- Clamps one conductor of 0.75 to 25 mm², or a busbar pin 4 × 1.5 mm, against the rear of a fixed terminal plate in a household circuit breaker.
- Datum: the plate's rear face. The plate is 1.2 mm thick and 8 mm wide, and runs through the cage along the conductor.
- An M5 × 0.8 screw stands on the plate's front face. Turning it draws the cage forward 8 mm. When open, 8 mm must be free behind the plate.
- Tightening to 2.5 N m gives a pull of about 2.5 kN.
- The pocket is 13.6 mm wide and 9.2 mm along the conductor. The cage may reach 10.1 mm behind the datum when open, and 13.8 mm in front when closed.
- A shutter's peg, 2.28 mm thick and 1.8 mm long, presses into one side, 3.25 mm behind the datum when open.
- Our presses fold strip up to 2 mm thick.
- -25 to 45 °C; 4,000,000 a year.

The screw pushes on the plate, so the cage is a closed loop that carries 2.5 kN. I stamp it from 2 mm mild steel strip, the thickest our presses fold, and zinc-plate it.

One thickness would hold only 2.5 turns of M5. The strip's ends therefore overlap at the front, and the thread is tapped through both: 4 / 0.8 = 5 turns, about 0.5 kN each.

Under a thin wire the 9 mm wide back wall sees roughly 2,500 × 11 / 8 / 6 = 570 N/mm². Soft mild strip yields below 300, so the cage is case-hardened. The laps are weaker beside the thread; their strength is to be tested.

Inside, the loop is 9.5 mm deep: 8 for the conductor, 1.2 for the plate and 0.3 of play. The inside bend radius is 1 mm, as a 2 mm one would foul the plate's front edge.

Outside it measures 13 × 9 mm, so the pocket stops it from turning with the screw. A 2.2 mm hole grips the shutter's peg.

The model, in build123d:

```python
"""Cage, drawn open. The plate's rear face, the datum, lies at y = -21.5; front is toward -y, and the conductor runs along z."""

from build123d import *

SCREW_D = 5
CAGE_T, CAGE_W, CAGE_HALF, CAGE_R, OPENING = 2, 9, 5.5, 1, 8  # case-hardened, for 2.5 kN at 2.5 N m
PLATE_Y = -22.1
PLATE_T = 1.2
PLATE_FRONT, PLATE_BACK = PLATE_Y - PLATE_T / 2, PLATE_Y + PLATE_T / 2
CAGE_FRONT, CAGE_BACK = PLATE_FRONT - CAGE_T / 2 - 0.3, PLATE_BACK + OPENING + CAGE_T / 2
CAGE_LAP, CAGE_MIDDLE = CAGE_FRONT - CAGE_T - 0.04, (CAGE_FRONT + CAGE_BACK) / 2
SHUTTER_PEG = 2.2
CAGE = ([(CAGE_HALF - 1.8, CAGE_FRONT), (-CAGE_HALF, CAGE_FRONT), (-CAGE_HALF, CAGE_BACK), (CAGE_HALF, CAGE_BACK),
         (CAGE_HALF, CAGE_LAP), (0.5 - CAGE_HALF, CAGE_LAP)], CAGE_T, CAGE_W, CAGE_R)


def strip(points, thickness, width, radius):
    with BuildPart() as part:
        with BuildLine() as path:
            FilletPolyline(points, radius=radius + thickness / 2)
        with BuildSketch(Plane(points[0], x_dir=(0, 0, 1), z_dir=Vector(points[1]) - Vector(points[0]))):
            Rectangle(width, thickness)
        sweep(path=path.wire())
    return part.part


with BuildPart() as cage:
    add(strip(*CAGE))
    with Locations((0, CAGE_FRONT)):  # five turns of M5 through the lap; the multi-slide folds no thicker strip
        Cylinder(SCREW_D / 2, 4 * CAGE_T, rotation=(90, 0, 0), mode=Mode.SUBTRACT)
    with Locations((-CAGE_HALF, CAGE_MIDDLE)):  # for the shutter's peg
        Cylinder(SHUTTER_PEG / 2, 2 * CAGE_T, rotation=(0, 90, 0), mode=Mode.SUBTRACT)

result = cage.part
```
